On top of a turning joint, a stop lever must swing clear of the arm below it. Take the top face of the bearing's inner ring as zero: within the lever's circle, the arm's edge rises to 34 mm. The part wanted stands on that ring, whose bore is 55 mm, and carries the lever. A spindle ends 3.5 mm below the ring's face. Its six M8 threads on a 30 mm circle, and the ring's eight M5 threads on a 65 mm circle, both from 0°, take screws that pass through lever and part. One 5 mm pin stands 10 mm out of the spindle on a 42 mm circle, at 30°; the lever has holes for two more, a round one at 150° and a diamond pin at 270°. The M8 screws pull with 23 kN each, and the stops bring 186 N m on average. One goes into each of ten heads a year.

The lever needs more than 34 mm of height, and 40 mm gives it 6 mm of clearance. A plain turned drum does this.

A pilot 3 mm long, 0.03 mm under 55 mm, centres the drum in the ring. It ends 0.5 mm above the spindle, so the clamping force goes through the ring. The drum is 78 mm across, which leaves 3.8 mm of wall outside the M5 holes.

The six M8 screws bring 138 kN. On the ring's face, about 2,200 mm² after the holes, that is 63 MPa. 6061 bears it, and weighs a third of steel.

All fourteen screw holes run straight through. The blind pin hole below slides over the spindle's pin; the two above are 0.02 mm under size, so the lever's pins are pressed in. The diamond pin goes in with its relieved sides toward and away from the round one, so that a small error in their distance doesn't jam the lever. The drum is turned from bar with the pilot first, drilled in a jig and anodised.

The part in CadQuery (millimetres):

```python
"""Lever hub. Clamps the bearing's inner ring to the spindle with its face at z = 0, and carries the stop lever"""

import math
import cadquery as cq

CLEARANCE = {3: 3.4, 4: 4.5, 5: 5.5, 6: 6.6, 8: 9}
LEAD_IN = 0.5
DOWEL_D = 5
DOWEL_DEEP = 11
DOWEL_TIGHT = 0.02  # a dowel is pressed into one piece, whose hole is this much smaller, and slides in the other
PRESS_D = DOWEL_D - DOWEL_TIGHT
BEARING_BORE = 55
BEARING_M = 5
BEARING_SCREWS = 8
BEARING_INNER_CIRCLE = 65
FIT_PLAY = 0.03  # pilots and spigots that slide together
LEVER_D, LEVER_HUB_H, LEVER_PILOT_L = 78, 40, 3  # the hub raises the lever over the arm's near side
LEVER_M = 8
LEVER_CIRCLE = 30
LEVER_SCREWS = 6
LEVER_DOWEL_CIRCLE, LEVER_DOWEL_ANGLES = 42, (30, 150, 270)


def polar(diameter, angle):
    return (diameter / 2 * math.cos(math.radians(angle)), diameter / 2 * math.sin(math.radians(angle)))


def circle_of(diameter, count, start=0):
    return [polar(diameter, start + k * 360 / count) for k in range(count)]


LEVER_HOLES = circle_of(LEVER_CIRCLE, LEVER_SCREWS)
SPINDLE_DOWEL, *LEVER_DOWELS = [polar(LEVER_DOWEL_CIRCLE, angle) for angle in LEVER_DOWEL_ANGLES]
INNER_RING_HOLES = circle_of(BEARING_INNER_CIRCLE, BEARING_SCREWS)


def blind_dowel(places, d=DOWEL_D):
    """Reamed holes with their lead-in."""
    return places.cskHole(d, d + 2 * LEAD_IN, 90, depth=DOWEL_DEEP)


LEVER_PILOT_R = (BEARING_BORE - FIT_PLAY) / 2
LEVER_HUB_PROFILE = [(LEVER_PILOT_R - LEAD_IN, -LEVER_PILOT_L), (LEVER_PILOT_R, LEAD_IN - LEVER_PILOT_L), (LEVER_PILOT_R, 0), (LEVER_D / 2, 0), (LEVER_D / 2, LEVER_HUB_H)]

top = cq.Workplane("XY", origin=(0, 0, LEVER_HUB_H))
spindle_dowel_mouth = cq.Workplane(cq.Plane(origin=(*SPINDLE_DOWEL, -LEVER_PILOT_L), xDir=(1, 0, 0), normal=(0, 0, -1)))

hub = (
    cq.Workplane("XZ")
    .polyline([(0, -LEVER_PILOT_L), *LEVER_HUB_PROFILE, (0, LEVER_HUB_H)])
    .close()
    .revolve(360, (0, 0, 0), (0, 1, 0))
)
for holes, m in ((LEVER_HOLES, LEVER_M), (INNER_RING_HOLES, BEARING_M)):
    hub = hub.copyWorkplane(top).pushPoints(holes).hole(CLEARANCE[m])
hub = blind_dowel(hub.copyWorkplane(spindle_dowel_mouth).pushPoints([(0, 0)]))
hub = blind_dowel(hub.copyWorkplane(top).pushPoints(LEVER_DOWELS), PRESS_D)

result = hub
```
